This frame carries the four rollers of a winch cable guide and bolts to a flat vehicle plate by M10 bolts at x = −58 and x = 58.8 to 65.8 mm (datum: middle of the opening on the mounting face, z outwards). Two 10 mm axles run along y at x = ±40, z = 41, each with a roller 60.5 mm long over its bushes that needs about 1.2 mm of end play. Two 2.66 mm steel cross plates, outer faces at x = ±43.66, carry two 19 mm rollers along x at y = ±16.5, z = 19.5; each plate has shoulders at y = ±30.84, tenons from z = 15.75 to 23.25 reaching y = ±33, and a tongue 30 mm wide reaching down to z = 0.5. The plates are MAG-welded to the frame, with a 2.5 mm fillet along the foot and a tack at each tenon. Each short axle end brings up to 4.5 kN, along x and −z, and each plate up to 5.7 kN, mostly along y. It lives outdoors in mud and salt; 50,000 are needed a year.

Axles along y and plates across them suggest a channel: its flanges hold the short axles and trap the plates' tenons. I make it from 2.66 mm S355 sheet in a progressive die, which the volume justifies. The die leaves one flange open; it is closed over the tenons once the plates are in, the plates are welded, and only then is the whole powder coated.

- **Width:** 61.68 mm inside, for the roller plus its end play.
- **Ears:** 10.5 mm radius round a 10.5 mm hole, so 5.25 mm of metal remains. Bearing stress is 4,500 / (10 × 2.66) = 169 MPa, against a yield of 355. The outer edges slope down to the feet, towards the mounting bolts.
- **Rail:** its top is at 27.5 mm, below the long rollers' 29 mm, so the cable clears it.
- **Slits:** 3.2 × 9 mm, loose enough for a flange to swing closed over the tenons.
- **Back:** an 87.3 × 38 mm window passes the cable and takes the tongues. Notches free the flanges' middle from the bends, and 5 mm strips left between window and notches join the feet.
- **Mounting:** a 10.5 mm hole, and a slot 11.5 mm wide.

CAD program (FreeCAD, mm):

```python
"""Frame."""

from math import asin, atan2, hypot, sin, tan

import FreeCAD as App
import Part
from FreeCAD import Vector

SHEET = 2.66  # 12 gauge
BEND_R = 4  # inside
LENGTH = 150
WIDTH = 67
SLOPE_FOOT = 8  # height at which the slope of an ear ends
EAR_X = 40  # axis of a short roller
EAR_Z = 41
EAR_R = 10.5
RAIL_TOP = 27.5
RAIL_R = 3
CORNER_R = 1.5  # in the corners of the punches
NOTCH_X = 49.5  # a notch runs through the bend of each flange
NOTCH_Z = 10.5
NOTCH_RUN = 5
NOTCH_R = 7
NOTCH_Y = 24  # how far in it cuts the back
WINDOW_Y = 19  # between window and notch a hidden strip of the back joins the feet
HOLE_PLAY = 0.5  # axle holes, on the diameter
MOUNT_PITCH = 123.8
MOUNT_X = -58
MOUNT_D = 10.5
SLOT_WIDE = 11.5
SLOT_TRAVEL = 7  # inward from the standard pitch
SPAN = 82  # between the walls
SLIT_WIDE = 3.2
SLIT_Z = 15
SLIT_HIGH = 9
SLIT_R = 0.5
AXLE_D = 10
BEND_OUT = BEND_R + SHEET
INSIDE = WIDTH - 2 * SHEET  # between the flanges
WALL_X = SPAN / 2 + SHEET  # outer face of a wall
SLOT_ENDS = (MOUNT_X + MOUNT_PITCH - SLOT_TRAVEL, MOUNT_X + MOUNT_PITCH)
SLIT_AT = (WALL_X - SHEET / 2, SLIT_Z + SLIT_HIGH / 2)
EAR_IN = EAR_X - EAR_R
EAR_RUN, EAR_RISE = LENGTH / 2 - EAR_X, EAR_Z - SLOPE_FOOT
SLOPE = atan2(EAR_RISE, EAR_RUN) + asin(EAR_R / hypot(EAR_RISE, EAR_RUN))
EAR_EDGE = [(LENGTH / 2, SLOPE_FOOT, CORNER_R), (EAR_IN, SLOPE_FOOT + (LENGTH / 2 - EAR_IN) * tan(SLOPE), EAR_R)]
RAIL_EDGE = [(EAR_IN, RAIL_TOP, RAIL_R)]
NOTCH_EDGE = [(NOTCH_X, BEND_OUT, 0), (NOTCH_X - NOTCH_RUN, NOTCH_Z, NOTCH_R)]

ORIGIN = Vector(0, 0, 0)
X = Vector(1, 0, 0)
Y = Vector(0, 1, 0)
Z = Vector(0, 0, 1)


def both_sides(edge):
    return edge + [(-u, v, radius) for u, v, radius in edge[::-1]]


def rounded(points, u_axis, v_axis):
    """A polygon whose corners have the given radii."""
    corners = [u_axis * u + v_axis * v for u, v, _ in points]
    starts, ends, arcs = [], [], []
    for i, corner in enumerate(corners):
        radius = points[i][2]
        back = (corners[i - 1] - corner).normalize()
        ahead = (corners[(i + 1) % len(corners)] - corner).normalize()
        half = back.getAngle(ahead) / 2
        start = corner + back * (radius / tan(half))
        end = corner + ahead * (radius / tan(half))
        starts.append(start)
        ends.append(end)
        if radius:
            middle = corner + (back + ahead).normalize() * (radius / sin(half) - radius)
            arcs.append(Part.Arc(start, middle, end).toShape())
        else:
            arcs.append(None)
    edges = []
    for i, arc in enumerate(arcs):
        edges.append(Part.LineSegment(ends[i - 1], starts[i]).toShape())
        if arc:
            edges.append(arc)
    return Part.Face(Part.Wire(edges))


top = EAR_Z + 2 * EAR_R  # clear of the ears, which are cut to their outline below

# the channel
channel = rounded(
    both_sides([(WIDTH / 2, 0, BEND_OUT), (WIDTH / 2, top, 0), (INSIDE / 2, top, 0), (INSIDE / 2, SHEET, BEND_R)]),
    Y,
    Z,
)
frame = channel.translated(X * (-LENGTH / 2)).extrude(X * LENGTH)

# two ears and two slits on each flange
outline = rounded(both_sides([(LENGTH / 2, 0, 0), *EAR_EDGE, *RAIL_EDGE]), X, Z)
ears = outline.translated(Y * (-WIDTH / 2)).extrude(Y * WIDTH)
axle_holes = [
    Part.makeCylinder((AXLE_D + HOLE_PLAY) / 2, WIDTH, Vector(x, -WIDTH / 2, EAR_Z), Y) for x in (-EAR_X, EAR_X)
]
slit = rounded(
    both_sides([(SLIT_WIDE / 2, -SLIT_HIGH / 2, SLIT_R), (SLIT_WIDE / 2, SLIT_HIGH / 2, SLIT_R)]), X, Z
).extrude(Y * WIDTH)
slits = [slit.translated(Vector(x, -WIDTH / 2, SLIT_AT[1])) for x in (-SLIT_AT[0], SLIT_AT[0])]
frame = frame.common(ears).cut(axle_holes).cut(slits)

# the notch in each flange
notch = rounded(both_sides([(NOTCH_X, 0, 0), *NOTCH_EDGE]), X, Z)
notch = notch.translated(Y * (WIDTH / 2 - BEND_OUT)).extrude(Y * BEND_OUT)
frame = frame.cut(notch).cut(notch.mirror(ORIGIN, Y))

# the notches in the back, the cable window, the mounting hole and the slot
back_notch = rounded(
    both_sides([(NOTCH_X, NOTCH_Y, CORNER_R), (NOTCH_X, NOTCH_Y + BEND_OUT, CORNER_R)]), X, Y
).extrude(Z * SHEET)
window = rounded(
    both_sides([(WALL_X, -WINDOW_Y, CORNER_R), (WALL_X, WINDOW_Y, CORNER_R)]), X, Y
).extrude(Z * SHEET)
mount_hole = Part.makeCylinder(MOUNT_D / 2, SHEET, Vector(MOUNT_X, 0, 0))
x1, x2 = SLOT_ENDS
r = SLOT_WIDE / 2
slot_wire = Part.Wire(
    [
        Part.LineSegment(Vector(x1, -r, 0), Vector(x2, -r, 0)).toShape(),
        Part.Arc(Vector(x2, -r, 0), Vector(x2 + r, 0, 0), Vector(x2, r, 0)).toShape(),
        Part.LineSegment(Vector(x2, r, 0), Vector(x1, r, 0)).toShape(),
        Part.Arc(Vector(x1, r, 0), Vector(x1 - r, 0, 0), Vector(x1, -r, 0)).toShape(),
    ]
)
mount_slot = Part.Face(slot_wire).extrude(Z * SHEET)
frame = frame.cut(back_notch).cut(back_notch.mirror(ORIGIN, Y))
frame = frame.cut(window).cut(mount_hole).cut(mount_slot)

result = frame.removeSplitter()
Part.show(result)
```
